The doors of a nitrogen dry cabinet close on a flat stainless steel front. A ring of four straight lengths seals each door; this is the upright length, two to a door.

- **Ring:** 804 mm high and 410 mm wide, measured over the crests. The lengths meet at square corners without a leak.
- **Seat:** a flat steel lip on the door. On the hinge side it ends 5 mm inboard of the crest line.
- **Gap with the door shut:** 6.5 mm at the frame, 6.2 mm at the centre post.
- **Motion:** the hinge axis stands 14 mm outboard of the crest line and 15 mm in front of the frame, so the crest also moves sideways as it is pressed.
- **Force:** the lock is laid out for about 40 N per metre.
- **Surroundings:** dry nitrogen inside, 10 to 40 °C, 70% isopropanol used nearby.
- **Quantity:** 2,400 a year.

A magnetic seal would hardly hold to stainless steel, so this one seals by being squeezed. I use an extruded hollow D of closed-cell EPDM sponge with an adhesive back, cut to length.

It is 9 mm high and is flattened by 28% at the frame and 31% at the post. The 10 mm base reaches 5 mm to either side of the crest, all that the hinge-side lip offers.

The hollow matters most beside the hinge. Between first touch and shut, the crest shifts there by √(14² + 17.5² - 15²) - 14 = 2.7 mm, and a hollow section can lean that far where a solid one would rub. With walls of 1.2 mm the cavity is 6.6 mm high, and 3.8 mm of it is left at the tightest place, so the crest does not bottom.

Both ends are mitred at 45 degrees, so that the hollow section meets the cross lengths wall to wall. The length is 804 mm at the crest.

A bonded ring without a vent traps its air. Shutting the door squeezes the hollow from 44 to about 38 mm², so the trapped air rises by some 0.16 bar; over a contact 6 mm wide that adds about 100 N per metre to the 40 that the lock is laid out for. Each upright length therefore has a 2 mm hole at mid-length through the side wall that faces the chamber, 2.6 mm above the seat; the outer wall stays whole and keeps the seal.

The part in FreeCAD (millimetres):

```python
"""Door gasket. One side of a door's gasket, mitred and bonded to the next.

Drawn lying along x, with its seat at z = 0 and the ring's outside toward +y."""

import FreeCAD as App
import Part
from FreeCAD import Vector

GASKET_W, GASKET_T, GASKET_WALL = 10, 9, 1.2  # hollow D of EPDM sponge, drawn free; vented, some 40 N a metre flatten it to 6.5
GASKET_SPAN = (410, 804)
VENT_D, VENT_Z = 2, 2.6  # lets the ring's air out into the chamber as the door shuts


def d_face(x, inset):
    r = GASKET_W / 2 - inset
    z = GASKET_T - GASKET_W / 2
    low_left, low_right = Vector(x, -r, inset), Vector(x, r, inset)
    left, top, right = Vector(x, -r, z), Vector(x, 0, z + r), Vector(x, r, z)
    edges = [
        Part.LineSegment(low_left, low_right).toShape(),
        Part.LineSegment(low_right, right).toShape(),
        Part.Arc(right, top, left).toShape(),
        Part.LineSegment(left, low_left).toShape(),
    ]
    return Part.Face(Part.Wire(edges))


def gasket_section(x):
    return d_face(x, 0).cut(d_face(x, GASKET_WALL))


length = GASKET_SPAN[1]

half = length / 2 + GASKET_W
strip = gasket_section(-half).extrude(Vector(2 * half, 0, 0))

# plan of the strip with its mitred ends, wider and taller than the section
short = length / 2 - GASKET_W
plan = Part.makePolygon([
    Vector(-short, -GASKET_W, -1),
    Vector(short, -GASKET_W, -1),
    Vector(half, GASKET_W, -1),
    Vector(-half, GASKET_W, -1),
    Vector(-short, -GASKET_W, -1),
])
mitre = Part.Face(plan).extrude(Vector(0, 0, GASKET_T + 2))

# vent at mid-length, through the chamber-side wall only
vent = Part.makeCylinder(VENT_D / 2, GASKET_W, Vector(0, -GASKET_W, VENT_Z), Vector(0, 1, 0))

result = strip.common(mitre).cut(vent)
Part.show(result)
```
